Three control servos of a model-sized helicopter sit between two flat plates round each rotor mast. This part keeps the plates apart.

- The facing sides of the plates are 42 mm apart and must stay parallel.
- Three stand round the mast on a 58 mm circle, each in line with a 4.3 mm hole in both plates.
- A long M4 screw runs through each and clamps the stack with about 2 kN.
- Each servo can push 340 N along the mast, in either direction, at 52 mm from the mast's axis.
- Outdoors, with vibration and spray mist.
- 120 a year, in matched sets of three.

The screw already ties the plates together, so the post only has to take compression. A plain length of tube does that without any thread.

I saw it from 8 × 1.5 mm 6061-T6 tube. The 5 mm bore leaves 0.5 mm round the M4 screw. The section is π/4 × (8² − 5²) = 30.6 mm², so 2 kN of clamping gives 65 MPa, well within the alloy. The servos push at 52 mm from the mast's axis, outside the posts at 29 mm, so they also try to tilt the plates. At the worst angle one servo takes 340/3 × (1 + 2 × 52/29) = 520 N off a post's clamping, and three together no more than 1,560 N. Each post is clamped with 2 kN, so the joints stay closed.

Length is the one size that matters: 42 mm, with the three of a set cut at the same stop, since any difference tilts the upper plate.

CAD program (build123d, mm):

```python
"""Servo post."""

import math
from build123d import *

PLATE_H = (73, 121)
PLATE_T = 6
Z = Vector(0, 0, 1)


def sin(a):
    return math.sin(math.radians(a))


def cos(a):
    return math.cos(math.radians(a))


def point(place, *at):
    return (place * Pos(*at)).position


def way(place, along):
    return point(place, along) - place.position


def rounded(corners):
    """A face through corners (u, v) or (u, v, radius)."""
    spots, runs = [Vector(c[0], c[1]) for c in corners], []
    for k, (c, p) in enumerate(zip(corners, spots)):
        a, b = (spots[k - 1] - p).normalized(), (spots[(k + 1) % len(spots)] - p).normalized()
        half, r = a.get_angle(b) / 2, c[2] if len(c) > 2 else 0
        runs.append([p + a * r * cos(half) / sin(half), p + (a + b).normalized() * (r / sin(half) - r), p + b * r * cos(half) / sin(half)] if r else [p])
    edges = [Edge.make_three_point_arc(*r) for r in runs if len(r) > 1]
    edges += [Edge.make_line(a[-1], b[0]) for a, b in zip(runs, runs[1:] + runs[:1]) if (a[-1] - b[0]).length > 1e-6]
    face = Face(Wire(edges))
    return face if face.normal_at().Z > 0 else -face


def turned(profile, edge=0.4, at=Location(), mode=Mode.ADD):
    """Revolves corners (diameter, z); square outside corners get a lead-in chamfer."""
    spots, corners = [Vector(d / 2, z) for d, z in profile], []
    sense = sum(a.cross(b).Z for a, b in zip(spots, spots[1:] + spots[:1]))
    for k, p in enumerate(spots):
        a, b = spots[k - 1] - p, spots[(k + 1) % len(spots)] - p
        square = edge and p.X and abs(a.dot(b)) < 1e-6 and b.cross(a).Z * sense > 0 and min(a.length, b.length) > 2.4 * edge
        corners += [p + a.normalized() * edge, p + b.normalized() * edge] if square else [p]
    revolve(at * (Plane.XZ * rounded([(p.X, p.Y) for p in corners])), Axis(at.position, way(at, Z)), mode=mode)


def ring(bore, outside, start, end, edge=0, **how):
    turned([(bore, start), (outside, start), (outside, end), (bore, end)], edge, **how)


with BuildPart() as p:
    ring(5, 8, 0, PLATE_H[1] - PLATE_H[0] - PLATE_T)

result = p.part
```
